- Joins a motor holder to the fuselage on a teaching quadcopter, and is also an ordinary building brick.
- Brick standard: holes 4.9 mm at 8 mm pitch, 7.8 mm high, usable from both faces.
- Positions from the middle hole: the motor holder is pinned on top at 8 and 16 mm outward, the fuselage lug on top at 8 and 16 mm inward. A tray's split post, 4.8 mm across, comes up through the middle hole.
- Pins and post have barbs 5.6 mm across and 0.8 high that spring out at the far face; pin collars, 5.8 mm across, sink 0.75 mm into the near face.
- The motor cup, 13 mm across, has its axis 26.8 mm outward. The tray leaves a width of 7.6 mm.
- Worst load: 7.2 N upward, 35.9 mm outward, on a hard landing.
- 80,000 a year.

Three joints along one line, 8 mm apart, make this a five-hole beam: 39.4 mm long and 7.4 wide, ending just short of the motor cup. At 80,000 a year it is injection moulded in PC-ABS, with its parting at the top face.

Every hole has a counterbore of 6.0 × 0.8 mm at both faces. It takes a collar on one side or barbs on the other, so the beam works either way up. The core pins meet half way down, and each hole widens slightly toward its faces for draft.

Solid plastic between the holes would sink, so pockets 3.0 mm deep from both faces leave a 1.8 mm web and side walls of about 1.1.

The landing load makes 7.2 × 43.9 = 316 N mm at the first fuselage hole. There 2.3 mm of wall stands 6.2 high between the counterbores: 14.7 mm³, so about 22 MPa, under half of the yield stress.

The model, in CadQuery:

```python
"""Arm beam."""

import math

import cadquery as cq

FINE_DRAFT = 0.75  # on brick faces and ribs
SHUT_OFF = 3.5  # on the counterbores' flanks
PITCH = 8
HOLE_D, HOLE_FLARE, COUNTERBORE_D, COUNTERBORE_H = 4.9, 0.08, 6.0, 0.8
BEAM_W, BEAM_H, BEAM_HOLES = 7.4, 7.8, 5
RING_D, POCKET_W, POCKET_H = 7.4, 5.2, 3.0
FIRST_HOLE = 10.8
ARM_HOLES = [FIRST_HOLE + k * PITCH for k in range(BEAM_HOLES)]
POST_Y = ARM_HOLES[2]


def draft(depth, angle=FINE_DRAFT):
    """How far a drafted face leans in over a depth."""
    return depth * math.tan(math.radians(angle))


def pocket(inset):
    """The waisted pocket between the rings of two holes."""
    return (
        cq.Sketch()
        .rect(POCKET_W - 2 * inset, PITCH)
        .push([(0, -PITCH / 2), (0, PITCH / 2)])
        .circle(RING_D / 2 + inset, mode="s")
        .reset()
        .vertices()
        .fillet(0.25 - inset)
    )


def pin_hole():
    """A counterbored pin hole through a beam's height."""
    hole_r, counterbore_r = (HOLE_D + HOLE_FLARE) / 2, COUNTERBORE_D / 2
    half = [
        (counterbore_r, 0),
        (counterbore_r - draft(COUNTERBORE_H, SHUT_OFF), COUNTERBORE_H),
        (hole_r - draft(COUNTERBORE_H), COUNTERBORE_H),
    ]
    waist = (hole_r - draft(BEAM_H / 2), BEAM_H / 2)
    other_half = [(r, BEAM_H - z) for r, z in reversed(half)]
    return (
        cq.Workplane("XZ")
        .polyline([(0, 0), *half, waist, *other_half, (0, BEAM_H)])
        .close()
        .revolve(360, (0, 0), (0, 1))
    )


holes = [y - POST_Y for y in ARM_HOLES]
span = holes[-1] - holes[0]
foot_w = BEAM_W - 2 * draft(BEAM_H)

beam = (
    cq.Workplane("XY")
    .slot2D(span + foot_w, foot_w, 90)
    .workplane(offset=BEAM_H)
    .slot2D(span + BEAM_W, BEAM_W, 90)
    .loft(ruled=True)
)

pin = pin_hole()
for y in holes:
    beam = beam.cut(pin.translate((0, y, 0)))

pockets = (
    cq.Workplane("XY")
    .placeSketch(
        pocket(0),
        pocket(draft(POCKET_H)).moved(cq.Location(cq.Vector(0, 0, POCKET_H))),
    )
    .loft(ruled=True)
    .mirror("XY", (0, 0, BEAM_H / 2), union=True)
)
for first, last in zip(holes, holes[1:]):
    beam = beam.cut(pockets.translate((0, (first + last) / 2, 0)))

result = beam
```
